- Drives a file holder to and fro, 5,000 times a minute, with oiled air at 6 bar.
- Datum: the cylinder's rear face, z forward. Bore 22, chamber 33 long, with a rubber buffer 3 thick at each end; the rear one is 17 inside.
- Exhaust ports, 3 in diameter, are centred at z = 14.5. Of the 20 mm travel, they open to the front chamber up to 6 and to the rear one from 10.
- Seal: a split ring, 22 x 19.2 x 1.5.
- Rod guide: an 8 mm bronze bore, and a wiper that ends at z = 71.
- File holder: a 7.97 pilot bore, 10 deep, then an M6 thread. With the piston on the rear buffer, its mouth is at z = 76.9.
- Loads: 228 N thrust, and 1.2 N m of bending at that mouth.
- 300 a year.

Port timing fixes the head. The ports end at z = 16 and must close to the front chamber at 6 of travel, when the head's rear face is at 9, so the head is 7 long. Its edges stay sharp because they do the timing. It is 21.97 across, with a groove for the split ring. A 16 boss behind enters the rear buffer and fills dead space.

Head and rod are one piece of 16MnCr5, turned against a tailstock, case-hardened short of the thread and ground. No joint between them has to survive the reversals.

The 7.94 rod ends 83.9 from the head's rear face and fills the holder's pilot. The bending at its mouth is 1,200 / 49 = 24 N/mm², and the M6 thread is spared it. A radiused relief at the thread and an R0.5 root at the head ease the stress. Two flats, 7 across, hold the rod while the holder is tightened; they raise the bending stress there to about 25 N/mm². Even on the rear buffer they stay just clear of the wiper.

The model, in CadQuery:

```python
"""Drive piston. Its origin is the head's rear face. The head's edges time the exhaust ports, and stay sharp. The rod's end fills the file holder's pilot bore."""

import cadquery as cq

LAP = 0.03
BUSHED = 0.06  # a running fit in a bush that closes by 0.02 as it is pressed in
EDGE = 0.3
LEAD = 0.5
PITCH = {2.5: 0.45, 3: 0.5, 4: 0.7, 5: 0.8, 6: 1}
CASING_X, CASING_L = -13.4, 126.5
NOSE_X = CASING_X + CASING_L
CASING_WALL = 10.1
TRAVEL_BACK = 7.5
SPRING_L = 24.5
SHIM_T = 0.5
BARREL_L = 37
BORE_D = 22
DRIVE_L = 7
DRIVE_BOSS_D = 16
DRIVE_BOSS_L = 2
BUFFER_CORD = 3
DRIVE_GROOVE_W = 1.6
DRIVE_GROOVE_ROOT = 19
ROD_D, ROD_PILOT_L, ROD_M, ROD_THREAD_L, ROD_RELIEF_D, ROD_RELIEF_R, ROD_AF, ROD_FLAT_L, ROD_FLAT_AT = 8, 10, 6, 12, 4.6, 0.5, 7, 5, 13
ROD_ROOT_R = 0.5
THREAD_CHAMFER = 0.7
WALL_X = NOSE_X - CASING_WALL
CYLINDER_X = WALL_X - SHIM_T - SPRING_L - BARREL_L
DRIVE_X = CYLINDER_X + BUFFER_CORD + TRAVEL_BACK
HOLDER_X = 125.4

ROD_L = HOLDER_X + ROD_PILOT_L - DRIVE_X
END_Z = ROD_L + ROD_THREAD_L
HEAD_R = (BORE_D - LAP) / 2
ROD_R = (ROD_D - BUSHED) / 2

# (radius, z) corners of the half section
DRIVE_SECTION = [
    (0, -DRIVE_BOSS_L),
    (DRIVE_BOSS_D / 2 - LEAD, -DRIVE_BOSS_L),
    (DRIVE_BOSS_D / 2, -DRIVE_BOSS_L + LEAD),
    (DRIVE_BOSS_D / 2, 0),
    (HEAD_R, 0),
    (HEAD_R, DRIVE_L),
    (ROD_R, DRIVE_L),
    (ROD_R, ROD_L - EDGE),
    (ROD_R - EDGE, ROD_L),
    (ROD_M / 2, ROD_L),
    (ROD_M / 2, END_Z - THREAD_CHAMFER),
    (ROD_M / 2 - THREAD_CHAMFER, END_Z),
    (0, END_Z),
]

piston = (
    cq.Workplane("XZ")
    .polyline(DRIVE_SECTION)
    .close()
    .revolve(360, (0, 0, 0), (0, 1, 0))
)

# the rod's root on the head
piston = (
    piston.edges("%CIRCLE")
    .filter(lambda e: abs(e.Center().z - DRIVE_L) < 1e-4 and e.radius() < ROD_D / 2)
    .fillet(ROD_ROOT_R)
)

# a square groove round the middle of the head
groove = (
    cq.Workplane("XY", origin=(0, 0, (DRIVE_L - DRIVE_GROOVE_W) / 2))
    .circle(BORE_D / 2)
    .circle(DRIVE_GROOVE_ROOT / 2)
    .extrude(DRIVE_GROOVE_W)
)

# the thread's relief
width = 2 * PITCH[ROD_M]
relief_section = (
    cq.Sketch()
    .push([((ROD_RELIEF_D + ROD_D) / 2 - ROD_RELIEF_D / 2 + ROD_RELIEF_D / 2, ROD_L + width / 2)])
    .rect(ROD_D, width)
    .reset()
    .vertices()
    .fillet(ROD_RELIEF_R)
)
relief = (
    cq.Workplane("XZ")
    .placeSketch(relief_section)
    .revolve(360, (0, 0, 0), (0, 1, 0))
)

# two flats across the rod
flats = (
    cq.Workplane("XY", origin=(0, 0, ROD_L - ROD_FLAT_AT))
    .rarray(ROD_AF + ROD_D, 1, 2, 1)
    .box(ROD_D, ROD_D, ROD_FLAT_L)
)

result = piston.cut(groove).cut(relief).cut(flats)
```
